Background: while a flat mop is wrung, the back of its head runs down past two small rollers, which take the squeezing force. Each roller sits in a pair of forks that open upward, and a cover closes them. Sizes in mm from the roller's centre.

- The head's back must run 9 in front of the axis.
- Forks: slots 4.4 wide in cheeks 2.2 thick; inner faces at ±2.6, outer faces at ±4.8.
- Pocket: ±11 in front of and behind the axis.
- Load: 80 N on each roller, across the axis.
- It must turn freely when wet, with detergent and no grease, and mustn't mark the head.
- 400,000 a year.

Running in plastic forks without grease points to acetal, which slides well and hardly swells in water. Tread and stub axles are one injection moulding, so there is no pin to buy or fit.

The head's line sets the 18 mm diameter. The tread is 4.6 mm wide, which leaves 0.3 mm beside each cheek, and its edges are rounded by 0.5 mm.

The axle is 4 mm in diameter, with 0.4 mm of play in the slots, and 9.6 mm long, so it bears on the full thickness of both cheeks. Each cheek takes 40 N, 1.4 mm from the tread's face. With a 1.6 mm bore along the axle that gives 56 Nmm / 6.1 mm³ = 9 MPa, far below what acetal yields at.

The bore and a ring-shaped recess 1.2 mm deep in each face thin the middle, so that it cools more evenly and the tread stays round.

CAD program (FreeCAD, mm):

```python
"""Roller."""

import math

import FreeCAD as App
import Part
from FreeCAD import Vector

ROLLER_D = 18
ROLLER_W = 4.6
AXLE_D, CHEEK = 4, 2.2
CHEEK_X = ROLLER_W / 2 + 0.3 + CHEEK / 2


def make_roller():
    groove_r = (ROLLER_D + AXLE_D) / 4 - 0.5
    top = ROLLER_W / 2
    inset = 1.2 / math.tan(math.radians(75))
    profile = Part.makePolygon(
        [
            Vector(groove_r - 2, 0, top),
            Vector(groove_r + 2, 0, top),
            Vector(groove_r + 2 - inset, 0, top - 1.2),
            Vector(groove_r - 2 + inset, 0, top - 1.2),
            Vector(groove_r - 2, 0, top),
        ]
    )
    groove = Part.Face(profile).revolve(Vector(0, 0, 0), Vector(0, 0, 1), 360)
    length = 2 * CHEEK_X + CHEEK
    axle = Part.makeCylinder(AXLE_D / 2, length, Vector(0, 0, -length / 2))
    bore = Part.makeCylinder(0.8, length + 2, Vector(0, 0, -length / 2 - 1))
    roller = Part.makeCylinder(ROLLER_D / 2, ROLLER_W, Vector(0, 0, -top))
    rims = [e for e in roller.Edges if isinstance(e.Curve, Part.Circle)]
    roller = roller.makeFillet(0.5, rims)
    roller = roller.cut(groove)
    roller = roller.cut(groove.mirror(Vector(0, 0, 0), Vector(0, 0, 1)))
    return roller.fuse(axle).cut(bore).removeSplitter()


result = make_roller()
Part.show(result)
```
